The left upright of a stacker's mast gets scraped by pallets and trolleys near the floor, so a replaceable guard is to cover the outer face beside its rear edge; it carries no working load. The upright has one M8 thread in its 14 mm web, 24 mm ahead of the rear edge and 61 mm above the upright's foot. The guard may not project past the rear edge or below the foot, a sensor's lead begins 223 mm above that foot, and at most 15 mm may stand out sideways, screw included. We need 60 a year, for indoor use.

A wearing part should be cheap and quick to change, so this is one flat piece of 6 mm S235 with one screw. It is laser-cut and coated, with no bends and no tapping.

The plate is 35 mm wide and reaches 50 mm below the screw. Its rear side is straight and lies flush with the upright's rear edge; its rounded top is 41 mm up. All corners are rounded to 3 mm, so that shrink wrap doesn't catch. A strip 22 mm wide, centred on the screw, would leave 13 mm of the face bare beside the rear edge, where the scrapes come.

A 9 mm hole clears the M8. A 16 mm button-head screw has 10 mm of thread in the 14 mm web, and its low head keeps the whole at about 10.5 mm from the upright. One screw holds the guard by friction only: a hard blow can turn it, and then it is set straight and tightened again.

CAD program (FreeCAD, mm):

```python
"""Foot guard for the mast's left upright. The screw hole is at the origin; x points to the upright's rear edge, y up, and z away from the upright."""

import FreeCAD as App
import Part
from FreeCAD import Vector

CLEAR = {3: 3.4, 4: 4.5, 5: 5.5, 6: 6.6, 8: 9, 10: 11, 12: 13.5, 16: 17.5}  # ISO 273 medium
GUARD_T = 6


def outline(*points):
    """Makes a polygon face."""
    corners = [Vector(x, y, 0) for x, y in points]
    return Part.Face(Part.makePolygon(corners + corners[:1]))


plate = outline((-11, -50), (24, -50), (24, 46), (-11, 6)).extrude(Vector(0, 0, GUARD_T))
upright_edges = [e for e in plate.Edges if abs(e.CenterOfMass.z - GUARD_T / 2) < 0.01]
plate = plate.makeFillet(3, upright_edges)

result = plate.cut(Part.makeCylinder(CLEAR[8] / 2, GUARD_T + 2, Vector(0, 0, -1)))
Part.show(result)
```
